Two parallel guide shafts carry the carriage of a marking head between its side plates. This is the shaft for both places.

- Ball bushings for 16 mm shafts run on it, and reach up to 92 mm to each side of the middle.
- The side plates' inner faces must stand 244 mm apart, set by the shafts.
- Each plate has a 12 mm blind bore, 7 mm deep. The right end stays in its plate for good. The left plate must come off for new bushings: an M4 x 10 screw enters from outside through the 3 mm left behind the bore.
- Worst load: 75 N across the shaft near mid-length, 80 times a second. It should bend less than 0.05 mm.
- 300 a year; the two shafts shouldn't need sorting by end.

Ball bushings need a hard, ground surface, so the part is a length of 16 mm hardened shafting, and only its ends are worked. Taken as simply supported over 244 mm, it bends 0.035 mm under 75 N.

Each end is turned down to an 11.97 mm journal, 6.5 mm long. The shoulders stand 244 mm apart and set the plates' distance; the journals stay 0.5 mm short of the bores' floors, so that only the shoulders bear. The 0.03 mm of slip lets the left plate come off, and gives retaining compound its gap on the right.

Both ends have an M4 thread, 9 mm deep in the soft core, though only one is used: the shaft can then go in either way round. The screw holds by 6.5 mm. A 0.8 mm chamfer leads each journal in, and 0.4 mm on the body's edges protects the bushings.

The part in FreeCAD (millimetres):

```python
"""X shaft. Both ends are alike, and their shoulders set the side plates' distance. One is set in the right plate; the left plate is screwed on, and comes off for the bushings."""

import FreeCAD as App
import Part
from FreeCAD import Vector

Z = Vector(0, 0, 1)
HEAD_W = 264
SIDE_T = 10
SIDE_Y = HEAD_W / 2 - SIDE_T
SHAFT_D, SHAFT_END_D, SHAFT_END_L = 16, 12, 6.5
SHAFT_L = 2 * (SIDE_Y + SHAFT_END_L)
SLIP = 0.03
PITCH = {3: 0.5, 4: 0.7, 5: 0.8, 6: 1, 8: 1.25}
TAP_DRILL = {3: 2.5, 4: 3.3, 5: 4.2, 6: 5, 8: 6.8}
LEAD_IN = 0.4


def tapped(at, way, size, depth):
    """A blind thread that starts at a face, with its deeper core hole."""
    drilled = depth + 2 * PITCH[size]
    thread = Part.makeCylinder(size / 2, depth, at, way)
    core = Part.makeCylinder(TAP_DRILL[size] / 2, drilled, at, way)
    return thread.fuse(core).removeSplitter()


def turned(points):
    """Revolves an outline of (radius, z) about z."""
    corners = [Vector(r, 0, z) for r, z in points]
    outline = Part.Face(Part.makePolygon([*corners, corners[0]]))
    return outline.revolve(Vector(0, 0, 0), Z, 360)


SHAFT_CHAMFER = 0.8
JOURNAL_R = (SHAFT_END_D - SLIP) / 2
SHAFT_END = [(JOURNAL_R - SHAFT_CHAMFER, 0), (JOURNAL_R, SHAFT_CHAMFER), (JOURNAL_R, SHAFT_END_L), (SHAFT_D / 2 - LEAD_IN, SHAFT_END_L), (SHAFT_D / 2, SHAFT_END_L + LEAD_IN)]
SHAFT_THREADS = [tapped(Vector(0, 0, z), way, 4, 9) for z, way in ((0, Z), (SHAFT_L, -Z))]

part = turned([(0, 0), *SHAFT_END, *((r, SHAFT_L - z) for r, z in reversed(SHAFT_END)), (0, SHAFT_L)])
for thread in SHAFT_THREADS:
    part = part.cut(thread)

result = part
Part.show(result)
```
